A drone's outer wing panel slides onto the inner wing by hand and hangs on one tubular member, which you are to design. From the joint plane it enters a carbon tube of 25.6 mm bore, with 200 mm of depth available inboard. Outboard it is bonded into a root fitting of the same bore and passes ribs at 130 and 262 mm. From 150 to 270 mm it must also take a 22.2 mm bush that centres the panel's own spar. The outboard part rises 0.75° against the inboard part. A 3 mm pin, lying fore and aft 14 mm outboard of the joint, sets this angle's direction. A 3 g pull-up bends the member with 155 N m at the joint. There is one on each side, so 200 a year.

Bending at the joint settles material and wall. A 25.4 mm tube fits the bores with 0.2 mm of play. With a 1.5 mm wall its section modulus is 636 mm³, so 155 N m gives 244 MPa. 6061-T6 yields near 276 MPa, which is too close. 7075-T6 yields near 500 MPa and leaves a factor of two.

The wall leaves a 22.4 mm bore, which takes the bush with room for glue.

The tube uses the full 200 mm inboard, since a longer grip lowers the side force on the carbon. Outboard it runs 270 mm, to the end of the bush.

The pin's 3.1 mm hole goes through fore and aft, on the neutral axis, where vertical bending hardly stresses the wall.

Drawn tube needs only cutting, a slight bend, one cross hole and anodising. Chamfers of 0.8 mm on both ends help it find its bore in the field.

The bend has a radius of 1500 mm. A 200 mm radius would stretch the outer wall by 6.4%, right at the joint where the load is highest, and drawn 7075-T6 breaks at about 8%. At 1500 mm the wall keeps a stretch of 0.8%. Another 0.9% springs back, so bending takes it to about 1.7%. The bend strays only 0.03 mm from a sharp kink, within the 0.1 mm of play on each side, and ends 10 mm from the joint, short of the pin's hole.

Bare aluminium would corrode against the carbon in the wet. So the tube is anodised after bending and drilling, with a film of about 10 µm, which takes hardly any of the play.

The model, in build123d:

```python
"""Wing joiner. A pin through its neutral axis clocks its kink in the root fitting."""

import math
from types import SimpleNamespace as Sizes
from build123d import *

SEAM = 0.3  # half the gap between sections that come apart
DIHEDRAL = 1
PANEL_X = 672
SPAR_Y = 820
SPAR_Z = 11
JOINER = Sizes(d=25.4, wall=1.5, inside=200, outside=270, kink=0.75, radius=1500, pin=14, chamfer=0.8)  # drawn tube, anodised after bending and drilling; the bend ends short of the pin's hole


def rod(place, d, z0, z1):
    return place * Solid.make_cylinder(d / 2, z1 - z0, Plane((0, 0, z0)))


ALONG_X = Rot(0, 90, 0)
OUTER = Pos(PANEL_X + SEAM, 0, 0) * Rot(0, -DIHEDRAL, 0)  # the outer panel on the centre wing
JOINER_AT = Pos(PANEL_X, SPAR_Y, SPAR_Z)
OUTER_SPAR_AT = OUTER.inverse() * JOINER_AT * Rot(0, -JOINER.kink, 0) * ALONG_X
JOINER_PIN = Pos(0, 0, JOINER.pin) * Rot(90, 0, 0)  # on the outer spar's axis; it points ahead
JOINER_HOLE = JOINER_AT.inverse() * OUTER * OUTER_SPAR_AT * JOINER_PIN

with BuildPart() as joiner:
    with BuildLine(Plane.XZ) as path:
        FilletPolyline((-JOINER.inside, 0), (0, 0), (JOINER.outside * math.cos(math.radians(JOINER.kink)), JOINER.outside * math.sin(math.radians(JOINER.kink))), radius=JOINER.radius)
    with BuildSketch(Plane.YZ.offset(-JOINER.inside)):
        Circle(JOINER.d / 2)
        Circle(JOINER.d / 2 - JOINER.wall, mode=Mode.SUBTRACT)
    sweep(path=path.line)
    ends = joiner.edges().filter_by(GeomType.CIRCLE).filter_by(lambda edge: abs(edge.radius - JOINER.d / 2) < 0.01).sort_by(Axis.X)
    chamfer([ends[0], ends[-1]], JOINER.chamfer)
    add(rod(JOINER_HOLE, 3.1, -JOINER.d, JOINER.d), mode=Mode.SUBTRACT)

result = joiner.part
```
